This bracket steadies a lift cylinder's top and anchors a lift chain, on each side of a mast. Measure outward from the truck's centre line and forward from the fixed rail's front face.

The fixed rail spans 344 to 394 mm out, and a moving rail flush with it 289 to 339. At assembly its foot bar, 312 out and 20 forward, passes from above. The bracket lies under a collar of 12 mm bar: its front face is 175 mm forward and runs from 290 to 406 mm out, then it turns back along the rail. The 56 mm cylinder is centred 350 out and 52 forward, drops in from above and is gripped by an M10 bolt from outside. The chain's M16 stud stands 265 out and 96 forward, and pulls up with 8 kN at every lift. On one side a cable passes 370 out and 125 forward, in a grommet for a 20 mm hole. 300 a year.

The chain pulls on an arm inboard of everything that can hold it, so bending decides. The worst section cuts both the cylinder's hole and the cable's, 101 mm outward from the stud. There 8 kN × 101 mm is 808 N m, and about 104 mm of plate is left. At 25 mm thick that works at about 75 MPa, even if the collar's front run helps nothing.

The pull repeats at every lift, so the inner corner beside the moving rail is rounded to 8 mm. That edge clears the rail by 8 mm in front and 5 at the side, and the foot bar by 6. The same pull bends the next inner corner, 318 mm out and 25 forward, and left sharp, that is where a crack would start. It is rounded to 8 mm too, which keeps the 6 mm to the foot bar. I use S355, laser-cut and welded to rail and collar.

The cylinder's hole is 56.6 mm, the stud's 17.5 mm. The M10 thread enters the outer edge at half thickness, so the same piece turns over for the other side, where the 20 mm cable hole stays empty. The front edge stops 6 mm short of the collar's face, for the weld.

The part in CadQuery (millimetres):

```python
"""Cylinder bracket, as it lies on the right.

x runs outward from the truck's centre line and -y forward; the fixed rail's front face is at y = -20, and the plate's underside at z = 0.
"""

import math
import cadquery as cq

HALF_WIDTH, SHEET = 450, 6
INSIDE = HALF_WIDTH - SHEET
FOOT_BLOCK_T = 50
RAIL_X = INSIDE - FOOT_BLOCK_T
RAIL_Y = 40
RAIL_DEPTH = 120
RAIL_FLANGE = 50
RAIL_FRONT = RAIL_Y - RAIL_DEPTH / 2
TIE_T, TIE_R = 12, 32  # flat bar and the outer radius of its bends
COLLAR_Y = -195
COLLAR_END = 290
PLATE = 20  # here the diameter of the cable's hole
SWITCH_LEAD_HOLE = (370, -145)
BRACKET_T, BRACKET_RELIEF = 25, 8  # the plate that holds cylinder and chain anchor, and its relief for the inner rail, which is also the radius of both inner corners
CYLINDER_X = 350
CYLINDER_Y = -72
CYLINDER_D = 56
INNER_X = RAIL_X - RAIL_FLANGE - 5
FOOT_BAR = (624, 80)
CHAIN_X = 265
PULLEY_Y = -62
PULLEY_R = 54
ANCHOR_THREAD = 16
CLEAR = {3: 3.4, 4: 4.5, 5: 5.5, 6: 6.6, 8: 9, 10: 11, 12: 13.5, 16: 17.5, 20: 22}

outer, anchor = RAIL_X + TIE_T, (CHAIN_X, PULLEY_Y - PULLEY_R)
relief_x = INNER_X + 5 - BRACKET_RELIEF  # centre of the relief's corner arc
step_x = FOOT_BAR[0] / 2 + 6
diagonal = BRACKET_RELIEF * math.sqrt(0.5)

bracket = (
    cq.Workplane("XY")
    .moveTo(outer, RAIL_FRONT)
    .lineTo(INNER_X + 5, RAIL_FRONT)
    .threePointArc((relief_x + diagonal, RAIL_FRONT - diagonal), (relief_x, RAIL_FRONT - BRACKET_RELIEF))
    .lineTo(step_x, RAIL_FRONT - BRACKET_RELIEF)
    .lineTo(step_x, RAIL_FRONT - 25)
    .lineTo(CHAIN_X - 28, anchor[1] + 28)
    .lineTo(CHAIN_X - 28, anchor[1] - 30)
    .lineTo(COLLAR_END, COLLAR_Y + 6)
    .lineTo(outer, COLLAR_Y + 6)
    .close()
    .extrude(BRACKET_T)
)

# rounded corners
bracket = (
    bracket
    .edges(cq.selectors.NearestToPointSelector((step_x, RAIL_FRONT - 25, BRACKET_T / 2))).fillet(BRACKET_RELIEF)
    .edges("|Z").edges("<X").fillet(20)
    .edges("|Z and >X and <Y").fillet(TIE_R)
)

# holes for the cylinder, the chain anchor and the switch's cable
bracket = (
    bracket
    .faces(">Z").workplane(origin=(0, 0, 0))
    .pushPoints([(CYLINDER_X, CYLINDER_Y)]).hole(CYLINDER_D + 0.6)
    .faces(">Z").workplane(origin=(0, 0, 0))
    .pushPoints([anchor]).hole(CLEAR[ANCHOR_THREAD])
    .faces(">Z").workplane(origin=(0, 0, 0))
    .pushPoints([SWITCH_LEAD_HOLE]).hole(PLATE)
)

# cross bore from the outer edge into the cylinder's hole
cross_bore = (
    cq.Workplane("YZ", origin=(outer, CYLINDER_Y, BRACKET_T / 2))
    .circle(10 / 2)
    .extrude(-(outer - CYLINDER_X))
)

result = bracket.cut(cross_bore)
```
